There is an opening in the front sheet of our robot's thigh, 42 mm wide. It begins 199 mm below the hip axis and runs down over a crease, where the front turns back by 27°. It ends 256 mm below the axis, measured at the sheet's inner face. The opening needs a lining that closes the thigh behind it. The same piece should hold the two side plates at their distance.

Those plates are 6 mm thick, with inner faces 76 mm apart, centred on the opening. Each has two holes for 4.2 × 19 mm thread-forming screws: 202 mm below the hip and 15 mm in front of its axis, and 224 mm below and 13 mm in front. The front sheet's inner face is 27 mm in front of the axis above the crease, which lies about 217 mm below the hip.

Leads run down behind the lining and reach up to 1 mm in front of the axis. The limb's sheets carry the load; this part sees only its screws. Four a year, left and right alike.

A lining that is also a spacer has thin walls beside thick ones and a sloping front. That suits printing in PA12, and four a year would never repay a mould.

The body is 76 mm wide, to fill the space between the side plates. Its front follows the sheet above and below the crease. The recess is 42 mm wide, like the opening, with a 6 mm roof. Its floor is 6 mm thick too and lies from 2 to 8 mm in front of the hip axis, which keeps 1 mm off the leads. At the bottom the recess runs out into the slope, so it needs no lower wall.

The 17 mm left on each side becomes solid screw blocks. Pilot holes of 3.3 mm, 14 mm deep, take the 13 mm of screw that passes the side plate. The piece is symmetrical across its width and fits both thighs.

The model, in OpenSCAD:

```openscad
// Thigh pocket. Lines the notch in the thigh's front, and spaces its side plates.

$fn = 96;

LEG = 310;  // thigh and shank alike, from axis to axis
BOW = 9;  // both beams stand this many degrees forward of the line between their axes
TAPPING_PILOT = 3.3;
LARGE_SIDE = 54;
LARGE_NOSE = 34;
HALF = LARGE_SIDE / 2;
BELT_MOTOR = 64;
CLAMP_WEB = 6;
CROSS = HALF + CLAMP_WEB;
KNEE_X = -LEG * sin(BOW);
KNEE_Z = LEG * cos(BOW);
KNEE_TILT = 27;  // the thigh's crease
KNEE_HORN_Y = 91;
MOTOR_IN = CROSS - BELT_MOTOR;
THIGH_OUT = KNEE_HORN_Y - LARGE_NOSE;
SIDE_T = 6;
POCKET_W = 42;
POCKET_TOP = -199;
POCKET_FLOOR = 8;
POCKET_END = 70;
POCKET_WALL = 6;
POCKET_SCREWS = [[15, -202], [13, -224]];
CREASE_R = 8;
eps = 0.01;

KNEE_OUT = [cos(KNEE_TILT), -sin(KNEE_TILT)];  // square to the thigh's lower faces, in (x, z)
KNEE_UP = [sin(KNEE_TILT), cos(KNEE_TILT)];

// A place on the thigh, measured from the knee along its servo's faces: (x, z)
function by_knee(x, up) = [KNEE_X, -KNEE_Z] + KNEE_OUT * x + KNEE_UP * up;

function crease(x) = [x, -KNEE_Z + ((x - KNEE_X) * KNEE_OUT[0] - x) / KNEE_UP[0]];

half = (THIGH_OUT - MOTOR_IN) / 2 - SIDE_T;
back = POCKET_FLOOR - POCKET_WALL;
top = POCKET_TOP + POCKET_WALL;
end = by_knee(HALF, POCKET_END - POCKET_WALL);

// The side view in (x, z), rounded at the crease
module outline() {
    polygon(concat(
        [[HALF, top]],
        [for (i = [0:9])
            let (a = -KNEE_TILT * i / 9)
            crease(HALF - CREASE_R) + CREASE_R * [cos(a), sin(a)]],
        [end, [back, end[1]], [back, top]]
    ));
}

module block(x0, x1, y0, y1, z0, z1) {
    translate([x0, y0, z0])
        cube([x1 - x0, y1 - y0, z1 - z0]);
}

// A hole into the side that looks toward k * y
module bore(x, z, k, d, depth) {
    translate([x, k * half, z])
        rotate([k * 90, 0, 0])
            translate([0, 0, -eps])
                cylinder(d = d, h = depth + eps);
}

difference() {
    rotate([90, 0, 0])
        linear_extrude(height = 2 * half, center = true)
            outline();

    block(POCKET_FLOOR, 2 * HALF, -POCKET_W / 2, POCKET_W / 2, -LEG, POCKET_TOP);

    for (k = [-1, 1], s = POCKET_SCREWS)
        bore(s[0], s[1], k, TAPPING_PILOT, 14);
}
```
